Two arms lift a dredging head, and each arm is a pair of these plates, 56 mm apart inside. One shape must serve all four places.

From the pivot: the cylinder's rod pin is 491 mm forward and 10 mm down. The hood's round back, 112 mm outside radius, is centred 337 mm forward and 209 mm down; its flanks flare 15° toward a mouth 508 mm forward. The plate is joined to the hood's outside. Both pins are M16 bolts that clamp a sleeve between the plates.

The cylinder's fixed pin lies 125 mm behind the pivot and 110 mm above it. Its barrel is 58 mm across, wider than the gap, and ends 335 mm from that pin. The arm swings from 11.5° down to 40.5° up. Keep within 100 mm behind the pivot. A cylinder pushes with up to 31.4 kN. Annual need: 120.

Each plate takes half the cylinder's push, 15.7 kN. In 8 mm S235 that is 15,700 / (16 × 8) = 123 MPa of bearing pressure at a bolt. Round the pivot the plate has a 28 mm radius; beside its 16.5 mm hole 316 mm² remain, at 50 MPa. The ear at the rod pin has a 30 mm radius.

The upper edge dips between the two pins. The barrel is 1 mm too wide on each side to go between the plates, and with the arm fully down a straight edge would pass only 2 to 3 mm below its widest part. The curved waist leaves about 30 mm there.

The lower edge is cut to the hood's own outline, so the weld follows the round back and the upper flank, and the load enters over a long seam. A slot 20 mm wide lies above the hood's back.

Everything is flat, so a laser cuts outline, slot and holes together, and the piece can be turned over for the other side.

The model, in FreeCAD:

```python
"""Arm plate."""

from math import cos, radians, sin, tan
import FreeCAD as App
import Part
from FreeCAD import Vector

PLATE = 8
CLEAR = {3: 3.4, 4: 4.5, 6: 6.6, 8: 9, 10: 11, 12: 13.5, 14: 15.5, 16: 16.5}  # bolt holes
PIVOT = Vector(-249, 374, 0)
ROD_PIN = Vector(-740, 364, 0)
ARM_TAIL_R, ARM_EAR_R, ARM_WAIST, ARM_HEEL = 28, 30, Vector(-520, 365, 0), Vector(-540, 188, 0)
ARM_SLOT, ARM_SLOT_W = (Vector(-442, 310, 0), Vector(-507, 297, 0)), 20
PIN_BOLT = 16
HOOD_CENTRE = Vector(-586, 165, 0)
HOOD_R = 112
HOOD_FLARE = 15
HOOD_FRONT = -757
HOOD_FLANK = (HOOD_CENTRE.x - HOOD_FRONT + HOOD_R * sin(radians(HOOD_FLARE))) / cos(radians(HOOD_FLARE))


def polar(r, angle, centre=Vector(0, 0, 0)):
    return centre + Vector(r * cos(radians(angle)), r * sin(radians(angle)), 0)


def hood_top(y):
    return HOOD_CENTRE.y + HOOD_R / cos(radians(HOOD_FLARE)) + (HOOD_CENTRE.x - y) * tan(radians(HOOD_FLARE))


def about(shape, origin):
    """A side view, moved so that origin becomes the piece's own."""
    return shape.translated(origin * -1)


def centre_arc(centre, r, start, size):
    return Part.Arc(polar(r, start, centre), polar(r, start + size / 2, centre), polar(r, start + size, centre)).toShape()


def plate(edges):
    return Part.Face(Part.Wire(edges)).extrude(Vector(0, 0, PLATE))


def hood_outline():
    """The hood's section about its own centre: a round back and two flaring flanks."""
    angle = 90 - HOOD_FLARE
    tip = polar(HOOD_FLANK, 180 - HOOD_FLARE, polar(HOOD_R, angle))
    flanks = Part.makePolygon([polar(HOOD_R, angle), tip, Vector(tip.x, -tip.y, 0), polar(HOOD_R, -angle)])
    return [centre_arc(Vector(0, 0, 0), HOOD_R, -angle, 2 * angle)] + flanks.Edges


def slot_outline(start, end, width):
    along = (end - start).normalize() * (width / 2)
    side = Vector(-along.y, along.x, 0)
    return [
        Part.LineSegment(start - side, end - side).toShape(),
        Part.Arc(end - side, end + along, end + side).toShape(),
        Part.LineSegment(end + side, start + side).toShape(),
        Part.Arc(start + side, start - along, start - side).toShape(),
    ]


lower_edge = Part.makePolygon([
    polar(ARM_EAR_R, 202, ROD_PIN),
    Vector(HOOD_FRONT, hood_top(HOOD_FRONT), 0),
    ARM_HEEL,
    polar(ARM_TAIL_R, -60, PIVOT),
])
arm = plate([
    centre_arc(PIVOT, ARM_TAIL_R, -60, 165),
    Part.Arc(polar(ARM_TAIL_R, 105, PIVOT), ARM_WAIST, polar(ARM_EAR_R, 75, ROD_PIN)).toShape(),
    centre_arc(ROD_PIN, ARM_EAR_R, 75, 127),
] + lower_edge.Edges)
arm = arm.cut(plate(hood_outline()).translated(HOOD_CENTRE))
arm = arm.cut(plate(slot_outline(*ARM_SLOT, ARM_SLOT_W)))
for pin in (PIVOT, ROD_PIN):
    arm = arm.cut(Part.makeCylinder(CLEAR[PIN_BOLT] / 2, PLATE, pin))

result = about(arm, PIVOT)
Part.show(result)
```
